Cover for the belt drive of a robot's air compressor. It keeps fingers, tubes and cables out. One a year.

The drive stands on a flat plate, the datum, with the large pulley's axis as origin.

- Large pulley: 70 mm across its flanges.
- Small pulley: 28 mm across, 77.6 mm away. It shifts 1.5 mm either way when the belt is tensioned.
- Both pulleys end 29 mm above the plate.
- Four motor screws surround the small pulley on a 30 mm circle, with washers 9 mm across. They shift with it.
- The plate has M4 threads 47 mm either side of the large pulley's axis, square to the line between the pulleys.
- A cover overhead leaves 36 mm above the plate.
- The plate gets warm, and the compressor shakes.
- It must come off from above for belt changes.

This is a closed hood of a shape that follows two unequal circles, made once. Sintering it from PA12 powder needs no tool and no supports, and nylon bears the warm plate and the shaking.

The inside radius is 38 mm round the large pulley, 3 mm clear of its flange. Round the small one the screws decide, not the pulley: 15 mm to their centres, 4.5 mm of washer and 1.5 mm of shift make 21 mm, so the radius is 22 mm.

Inside height is 31 mm, 2 mm over the pulleys. With the 2.4 mm roof the hood is 33.4 mm high, within the 36 mm. The walls are 2.4 mm thick too.

Two flat ears, 3 mm thick and 10 mm wide, reach out to the M4 threads. Both screws are driven from above, and then the hood lifts straight off.

The part in FreeCAD (millimetres):

```python
"""Belt guard. Keeps fingers and tubes out of the belt."""

import math
import FreeCAD as App
import Part
from FreeCAD import Vector

CLEAR = {3: 3.4, 4: 4.5, 5: 5.5, 6: 6.6}
BELT_CENTRES = 77.64
BELT_GUARD, BELT_GUARD_H, BELT_GUARD_SCREWS = (38, 22), 31, [(0, -47), (0, 47)]  # inside radii
GUARD_WALL = 2.4


def belt_outline(big, small):
    """Round the large pulley at the origin and the small one at -x."""
    lean = math.asin((big - small) / BELT_CENTRES)
    a = Vector(-big * math.sin(lean), big * math.cos(lean), 0)
    b = Vector(-BELT_CENTRES - small * math.sin(lean), small * math.cos(lean), 0)
    c, d = Vector(b.x, -b.y, 0), Vector(a.x, -a.y, 0)
    edges = [
        Part.LineSegment(a, b).toShape(),
        Part.Arc(b, Vector(-BELT_CENTRES - small, 0, 0), c).toShape(),
        Part.LineSegment(c, d).toShape(),
        Part.Arc(d, Vector(big, 0, 0), a).toShape(),
    ]
    return Part.Face(Part.Wire(edges))


hood = belt_outline(*[r + GUARD_WALL for r in BELT_GUARD]).extrude(Vector(0, 0, BELT_GUARD_H + GUARD_WALL))
(x0, y0), (x1, y1) = BELT_GUARD_SCREWS
tabs = [Part.makeBox(10, y1 - y0, 3, Vector(x0 - 5, y0, 0))]
tabs += [Part.makeCylinder(5, 3, Vector(x, y, 0)) for x, y in BELT_GUARD_SCREWS]
hood = hood.multiFuse(tabs).removeSplitter()
hood = hood.cut(belt_outline(*BELT_GUARD).extrude(Vector(0, 0, BELT_GUARD_H)))
for x, y in BELT_GUARD_SCREWS:
    hood = hood.cut(Part.makeCylinder(CLEAR[4] / 2, 5, Vector(x, y, -1)))

result = hood.removeSplitter()
Part.show(result)
```
